Our container mover stands on two wheels and a light castor, and when it drives alone it wants to tip forward. I need ballast under its tail: at least 115 kg, centred at least 740 mm behind the axle.

Datum is the floor under the middle of the axle. The ballast hangs from the flat underside of a 20 mm steel deck, 280 mm above the floor. The deck has four M16 threads, 270 mm either side of the middle, at 780 and 950 mm behind the axle.

Nothing may hang lower than 200 mm above the floor, or reach further back than 1,022 mm. The castor needs a free circle of 175 mm radius about a point 525 mm to the right and 732 mm back.

It lives in road dirt and water. We build 40 a year.

Ballast needs only weight, so I take the cheapest dense form: one flame-cut slab of S235, drilled in a jig and painted. A casting would need a pattern for 40 pieces a year and gain nothing.

The slab is 680 × 400 × 60 mm and weighs 127 kg. It lies from 620 to 1,020 mm behind the axle, so its centre is 820 mm back. Its sides stop 340 mm from the middle, 10 mm short of the castor's circle.

At 60 mm thick its underside is 220 mm above the floor, and the M16 bolt heads below it end at 210 mm. The four holes are 17.5 mm, which takes up the drilling tolerance of slab and deck. The corners have a 30 mm radius, so nobody working underneath meets a sharp one.

CAD program (FreeCAD, mm):

```python
"""Counterweight: x to the right and y forward from the middle of the axle, z up from the slab's underside, which hangs 220 above the floor."""

import FreeCAD as App
import Part
from FreeCAD import Vector

CLEAR = {3: 3.4, 4: 4.5, 5: 5.5, 6: 6.6, 8: 9, 10: 11, 12: 13.5, 16: 17.5, 20: 22}  # ISO 273, medium


def grid(xs, ys):
    return [(x, y) for x in xs for y in ys]


WEIGHT_X, WEIGHT_Y, WEIGHT_T, WEIGHT_BOLTS = 340, (-1020, -620), 60, grid((-270, 270), (-950, -780))  # ballast against tipping forward


def holes(d, places, depth):
    return [Part.makeCylinder(d / 2, depth + 2, Vector(x, y, -1)) for x, y in places]


weight = Part.makeBox(2 * WEIGHT_X, WEIGHT_Y[1] - WEIGHT_Y[0], WEIGHT_T, Vector(-WEIGHT_X, WEIGHT_Y[0], 0))
corners = [e for e in weight.Edges if e.BoundBox.ZLength > WEIGHT_T / 2]
weight = weight.makeFillet(30, corners)
weight = weight.cut(holes(CLEAR[16], WEIGHT_BOLTS, WEIGHT_T))

result = weight
Part.show(result)
```
